Two electric actuators lift the cutting deck of a mower. Each one's fixed end is pinned between a pair of identical upright brackets on the deck. Design that bracket.

Datum is the pin: 10 mm in diameter, horizontal, across the machine, 79 mm above the deck's flat top. The actuator's eye is 20 mm wide. Its gear housing begins 14 mm behind the pin, is 40 mm wide, so wider than the space between the brackets, and reaches 21 mm below the actuator's axis. That axis points rearward and swings between 2° and 27° above horizontal.

The actuator pushes or pulls with 1,500 N, shared by the pair. When it raises the deck, the pin is driven forward. Engine vibration and wet grass are constant. There is free deck ahead of the pin. We build 1,600 brackets a year.

The thrust is mainly horizontal, 79 mm above the deck, so the bracket must resist being pushed over forward. I make it a triangle: a steep rear leg, and a brace that runs forward to the end of a 90 mm foot.

With 750 N per bracket, the brace carries about 920 N in compression. At its narrowest, beside the window, it is 13 mm wide in 3.4 mm S235, which gives 21 MPa. A triangular window between the legs removes metal that carries little.

The gear housing limits the rear. An eye of 12 mm radius leaves 2 mm to it, and the foot extends only 16 mm behind the pin, so the housing can swing through its full angle.

The hole is 10.3 mm, clearance for the pin. The bracket is a flat laser-cut piece without folds, so one shape serves both sides of both actuators. Its straight foot is welded to the deck.

The part in CadQuery (millimetres):

```python
"""Actuator bracket, drawn lying flat: the pin's axis is z through the origin, x points to the mower's rear and y up."""

import math
import cadquery as cq


def sin(degrees):
    return math.sin(math.radians(degrees))


def cos(degrees):
    return math.cos(math.radians(degrees))


T_SIDE = 3.42
PIN_D = 10
ACTUATOR_Z = 311
DECK_Z = 232


def hull(*circles):
    """Lines and arcs drawn tight round circles (x, y, radius), listed anticlockwise."""
    touch = []
    for (x0, y0, r0), (x1, y1, r1) in zip(circles, [*circles[1:], circles[0]]):
        way = math.degrees(math.atan2(y1 - y0, x1 - x0) - math.acos((r0 - r1) / math.hypot(x1 - x0, y1 - y0)))
        touch += [(x0 + r0 * cos(way), y0 + r0 * sin(way)), (x1 + r1 * cos(way), y1 + r1 * sin(way))]
    wire = cq.Workplane("XY").moveTo(*touch[0])
    for k in range(0, len(touch), 2):
        wire = wire.lineTo(*touch[k + 1])
        wire = wire.tangentArcPoint(touch[(k + 2) % len(touch)], relative=False)
    return wire.close()


foot = DECK_Z - ACTUATOR_Z
window = (
    cq.Sketch()
    .polygon([(-5, -20), (-50, foot + 14), (2, foot + 14), (-5, -20)])
    .vertices()
    .fillet(4)
    .reset()
)

result = (
    hull((0, 0, 12), (-72, foot + 2, 2), (14, foot + 2, 2))
    .extrude(T_SIDE)
    .cut(cq.Workplane("XY").placeSketch(window).extrude(T_SIDE))
    .cut(cq.Workplane("XY").circle((PIN_D + 0.3) / 2).extrude(T_SIDE))
)
```
